- Keep a balanced switch rotor from drifting while its driving pin crosses some free play. At least 0.01 Nm of hold is enough, and it should add little to the effort of switching.
- Datum: the rotor's axis.
- Rotor: hexagonal here, 14 mm across flats, PBT. It turns 63 degrees, and one corner passes straight below the axis on the way. At rest in OFF, one flat lies 3 degrees from level and its lowest corner is 7.2 mm below the axis.
- Support: a plastic post 7.6 mm across, its flat top 7.3 mm below the axis and 22 mm to one side, with a hole for a 3.5 mm tapping screw.
- Room: 6 mm to each side of the post's centre along the rotor, 8 mm behind it, and 15 mm past the axis.
- Dry, warm, inside a switch.
- 100,000 a year.

With a hexagon to bear on, a plain flat leaf will do: a corner has to push it down before the rotor can turn on. No bends are needed, so one stroke of a compound die makes it.

In OFF there is 0.1 mm between the post's level and the lowest corner. A 0.6 mm leaf is therefore bent 0.5 mm and always presses.

It is 8 mm wide and 35 mm long, and ends 8 mm past the axis, so no corner can slip off its tip. The passing corner bends it up to 1.4 mm. That takes about 0.03 Nm towards ON and 0.05 Nm on the way back, at least three times the hold asked for and slight beside a hand on a lever.

The hold doesn't start at once, though. In OFF the lowest corner is on the post's side, where the leaf pushes it towards ON. Once the pin lets go, the rotor may creep 4 to 5 degrees, until the flat lies on the leaf. There it is held, with some 58 of its 63 degrees still to go.

Stress settles the material. With about 17 mm free beyond the post, 3Etδ/2L² comes to some 800 MPa, so it is hard-rolled 301 stainless. The ends have 1.5 mm corners, and a 3.8 mm hole takes the screw.

The part in FreeCAD (millimetres):

```python
"""Delay spring. The origin is the screw hole's centre on the post's top; the rotor's axis runs along x at y = 22, z = 7.3."""

import FreeCAD as App
import Part
from FreeCAD import Vector

TAPPING_HOLE = 3.8
LEAF_T = 0.6
LEAF_W = 8
LEAF_Y = -22
LEAF_TIP = 8

leaf = Part.makeBox(LEAF_W, LEAF_TIP - LEAF_Y + 5, LEAF_T, Vector(-LEAF_W / 2, -5, 0))
upright = [
    e for e in leaf.Edges
    if abs(e.Vertexes[0].Z - e.Vertexes[1].Z) > LEAF_T / 2
]
leaf = leaf.makeFillet(1.5, upright)
leaf = leaf.cut(Part.makeCylinder(TAPPING_HOLE / 2, LEAF_T))

result = leaf
Part.show(result)
```
